A wall mirror 450 mm wide needs a cross member at the top and another at the bottom, 10,000 a year in all, and one part should serve both places. Taking the outer edge, the middle of the length and the wall-side face as zero, its neighbours are two uprights, 40 x 20 mm in section, met at 45 degrees with outer corners 225 mm to each side, and two 8 x 30 mm dowels square across each joint, 18 and 28 mm in and 10 mm deep; a 4 mm pane whose edge stands 33 mm in at the bottom and 35 mm in at the top, its back 3.2 mm deep and a foam pad 1.3 mm thick in front; and one retaining disc, 20 x 3 mm, centred 33 mm in at mid-length, with a 3 x 16 mm screw 28.5 mm in. At the bottom it carries the pane's 31 N and a 200 N downward pull anywhere along its length, in dry rooms.

Bending comes first, since the pull is worst at mid-length, just where the disc's pocket and pilot hole weaken the section. Even with free ends, 200 N x 410 mm / 4 is 20.5 N·m. The remaining section gives about 3,600 mm³, so the stress is some 5 to 6 MPa, which is little for oak along the grain.

The rail is sawn from solid oak moulding of the uprights' section, with a 45 degree mitre at each end. The rebate wall, 33 mm in, is the ledge on which the pane stands. The rebate is 3.2 + 4 + 1.3 = 8.5 mm deep, and its 7 mm lip still covers the pane by 5 mm when the part is used at the top.

The single pocket, 21.5 mm across and 3.2 mm deep, sits exactly at mid-length. That keeps the part symmetrical, so it fits top and bottom. The pilot hole leaves 3.8 mm of oak at the front.

The part in OpenSCAD (millimetres):

```openscad
// Rail.

$fn = 96;

WIDTH = 450;
DEPTH = 20;
FACE = 33;  // rear face of a member, from the outside to the rebate wall
LIP = 7;  // front lip that carries the glass
EDGE_R = 3;  // rounded edges
EDGE_BREAK = 1;  // chamfer on the rebate's rear edge
MITRE = 45;
SINK = 0.2;  // the disc lies below the rear face, clear of the wall
DOWEL_D = 8;
DOWEL_L = 30;
DOWEL_HOLE_DEPTH = DOWEL_L / 2 + 1;
DOWELS_FROM_OUTSIDE = [18, 28];
GLASS_T = 4;
DISC_T = 3;
DISC_OFFSET = 4.5;  // the screw stands off centre, toward the wood
POCKET_D = 21.5;
POCKET_DEPTH = DISC_T + SINK;
RAIL_DISCS = [0];
PAD_T = 2;
PAD_SQUEEZE = 0.7;
REBATE_DEPTH = POCKET_DEPTH + GLASS_T + PAD_T - PAD_SQUEEZE;
SCREW_L = 16;
DISC_PILOT_D = 2.1;
PILOT_DEPTH = SINK + SCREW_L;

eps = 0.01;

// The moulding's profile: x runs inward from the outside, y = 0 is the rear face.
module section() {
    difference() {
        offset(r = EDGE_R) offset(delta = -EDGE_R)
            translate([0, -DEPTH]) square([FACE + LIP, DEPTH]);
        polygon([
            [FACE - EDGE_BREAK - eps, eps],
            [FACE, -EDGE_BREAK],
            [FACE, -REBATE_DEPTH],
            [FACE + LIP + eps, -REBATE_DEPTH],
            [FACE + LIP + eps, eps]
        ]);
    }
}

// The mitre at one end (-1 or 1) of a member, from its outer corner; z points out of the wood.
module mitre_plane(length, end) {
    mirror([end > 0 ? 1 : 0, 0, 0])
        translate([-length / 2, 0, -DEPTH / 2])
            rotate([-90, 0, 90 - MITRE])
                children();
}

// A hole from z = 0 down.
module hole(d, depth) {
    translate([0, 0, -depth]) cylinder(d = d, h = depth + eps);
}

length = WIDTH;
discs = RAIL_DISCS;
dowel_places = [for (y = DOWELS_FROM_OUTSIDE) y / cos(MITRE)];

difference() {
    rotate([90, 0, 90])
        linear_extrude(height = length, center = true) section();

    for (end = [-1, 1])
        mitre_plane(length, end) {
            // waste
            linear_extrude(height = 2 * (FACE + LIP))
                square([4 * (FACE + LIP), 4 * DEPTH], center = true);
            for (x = dowel_places)
                translate([x, 0, 0]) hole(DOWEL_D, DOWEL_HOLE_DEPTH);
        }

    for (x = discs) {
        translate([x, FACE, 0]) hole(POCKET_D, POCKET_DEPTH);
        translate([x, FACE - DISC_OFFSET, 0]) hole(DISC_PILOT_D, PILOT_DEPTH);
    }
}
```
